- Covers the plugs and cable ends on a tray beside a slide, and opens for service.
- Datum: bench; the slide's side face (u = 0, outward); the outer face of the tray's socket panel (v = 0, along the slide).
- Tray: floor at 8 mm height. Its outer lip has its inside at u 134 and is 25 mm high, with M4 screws from outside at v 28, 146 and 263, height 18.
- Socket panel: 2 mm thick, u 21.5 to 131.5, up to 63.5 mm height.
- Cable chain at the far end: u 27 to 125, from v 304, up to 43 mm height.
- Motor leads leave the slide around v 63, height 32, and must get in.
- The slide's carriage passes overhead at 76 mm, out to u 32. Beyond that the arm passes at 119 mm.
- The box needs its own earth point.
- Dry hall; 200 a year.

Everything inside already stands on the tray, so the cover can be a bent channel, open below. It is 115 mm wide and reaches 67 mm above the bench, which leaves 9 mm under the carriage. With the carriage and the arm both moved clear, it lifts after three screws and comes away once its earth wire is undone. At 200 a year, straight bends in 1.5 mm DC01 need no tooling.

The roof lies 2 mm above the socket panel, which closes that end. At the other end a flap steps down to 51 mm and runs on as a lip over the chain's end, 6.5 mm above it. It shields the cables where they enter the chain.

The wall toward the slide has a notch 70 mm long and 41 mm high, open at the bottom. The box therefore drops over leads that are already plugged in.

Clinch nuts in the outer wall take the tray's screws, as 1.5 mm is too thin to tap. An earth stud sits in the inner wall. Its wire must be about 150 mm long, so that the box can be raised by 100 mm to reach the nut. The cut edges are broken by 0.3 mm to spare the cables, and a clip-on trim lines the notch where the leads pass. The box is powder coated, with the threads of nuts and stud masked, and a spot 12 mm across round the stud on the inside, so that the earth terminal meets bare steel.

CAD program (build123d, mm):

```python
"""Cable box. z is the height above the bench; the brief's u is x - 95, and its v is y + 548."""

import math
from types import SimpleNamespace as Sizes
from build123d import *

UP = (0, 0, 1)
RIGHT = (1, 0, 0)
LEFT = (-1, 0, 0)
BACK = (0, 1, 0)


def grid(xs, ys, zs):
    """Every combination of these coordinates; a single number stands for itself."""
    each = lambda v: v if isinstance(v, (list, tuple)) else [v]
    return [(x, y, z) for x in each(xs) for y in each(ys) for z in each(zs)]


CLINCH_HOLE = {4: 5.4, 5: 6.4}
EDGE_BREAK = 0.3
SHEET_T = 1.5
X_TRAY = Sizes(z=8, y=(-548, 195), out=231, wall=24, lip=25, bolts=(-490, -320, -60, 170), notch=24, earth=(128, -440))
CABLE_BOX = Sizes(x=(114, 229), back=-262, top=67, lip_y=-232, lip_z=51, screws=(-520, -402, -285), screw_z=18, notch=(-520, -450, 49), earth=(-425, 48))


def toward(point, way):
    return Location(Plane(origin=point, z_dir=way))


def drilled(points, way, d, depth):
    """Holes into a face that looks this way."""
    with Locations(*[toward(p, way) for p in points]):
        Cylinder(d / 2, depth, align=(Align.CENTER, Align.CENTER, Align.MAX), mode=Mode.SUBTRACT)


def outline(corners, plane=Plane.XY):
    """A sketch through corners (u, v) or (u, v, radius)."""
    flat = [c[:2] for c in corners]
    if sum(a[0] * b[1] - a[1] * b[0] for a, b in zip(flat, flat[1:] + flat[:1])) < 0:
        flat.reverse()
    with BuildSketch(plane) as sketch:
        Polygon(*flat, align=None)
        for radius in sorted({c[2] for c in corners if len(c) > 2 and c[2]}):
            spots = [c[:2] for c in corners if c[2:] == (radius,)]
            fillet([v for v in sketch.vertices() if any(math.dist((v.X, v.Y), p) < 1e-4 for p in spots)], radius)
    return sketch.sketch


def section_plane(axis, at):
    return {"x": (Plane.YZ.offset(at), RIGHT), "y": (Plane.XZ.offset(-at), BACK), "z": (Plane.XY.offset(at), UP)}[axis]


def prism(corners, axis, span, mode=Mode.ADD):
    """An outline extruded along x (corners are y, z), y (x, z) or z (x, y)."""
    plane, way = section_plane(axis, span[0])
    extrude(outline(corners, plane), amount=span[1] - span[0], dir=way, mode=mode)


def folded(path, t, radius=None):
    """The section of a sheet that lies to the left of a path, bent to an inside radius (t, if none is given)."""
    ways = [(Vector(*b) - Vector(*a)).normalized() for a, b in zip(path, path[1:])]
    near, far, r = [], [], radius or t
    for point, before, after in zip(path, ways[:1] + ways, ways + ways[-1:]):
        shift, turn = (before + after) * (t / (1 + before.dot(after))), round(before.cross(after).Z)
        near.append((*point, {0: 0, 1: r + t, -1: r}[turn]))
        far.append((point[0] - shift.Y, point[1] + shift.X, {0: 0, 1: r, -1: r + t}[turn]))
    return near + far[::-1]


def inset(span, by):
    return span[0] + by, span[1] - by


def creases(body):
    """The sharp edges of a body, each with a point that lies in the body only if the edge is an inside corner."""
    normals = {}
    for face in body.faces():
        for edge in face.edges():
            normals.setdefault(edge, []).append(face.normal_at(edge @ 0.5))
    return {edge: edge @ 0.5 + (n[0] - n[-1]).normalized() * 0.1 for edge, n in normals.items() if n[0].get_angle(n[-1]) > 10}


def box_notch(grow=0):
    near, far, top = CABLE_BOX.notch
    return [(near - grow, X_TRAY.z), (far + grow, X_TRAY.z), (far + grow, top + grow, 6 + grow), (near - grow, top + grow, 6 + grow)]


def cable_box_sheet():
    b, t = CABLE_BOX, SHEET_T
    with BuildPart() as part:
        prism(folded([(b.x[1], X_TRAY.z + 2.5), (b.x[1], b.top), (b.x[0], b.top), (b.x[0], X_TRAY.z)], t), "y", (X_TRAY.y[0], b.back - 3 * t))
        prism(folded([(b.lip_y, b.lip_z), (b.back, b.lip_z), (b.back, b.top), (b.back - 10 * t, b.top)], t), "x", inset(b.x, 4))
        prism(box_notch(), "x", (b.x[0], b.x[0] + t), Mode.SUBTRACT)
        drilled(grid(b.x[1], b.screws, b.screw_z), RIGHT, CLINCH_HOLE[4], t)
        drilled([(b.x[0], *b.earth)], LEFT, 4, t)  # for its flush earth stud
    return part.part


sheet = cable_box_sheet()
t = SHEET_T

with BuildPart() as part:
    add(sheet)
    chamfer([edge for edge in creases(part.part) if not edge.is_closed and abs(edge.length - t) > 1e-3], EDGE_BREAK)

result = part.part
```
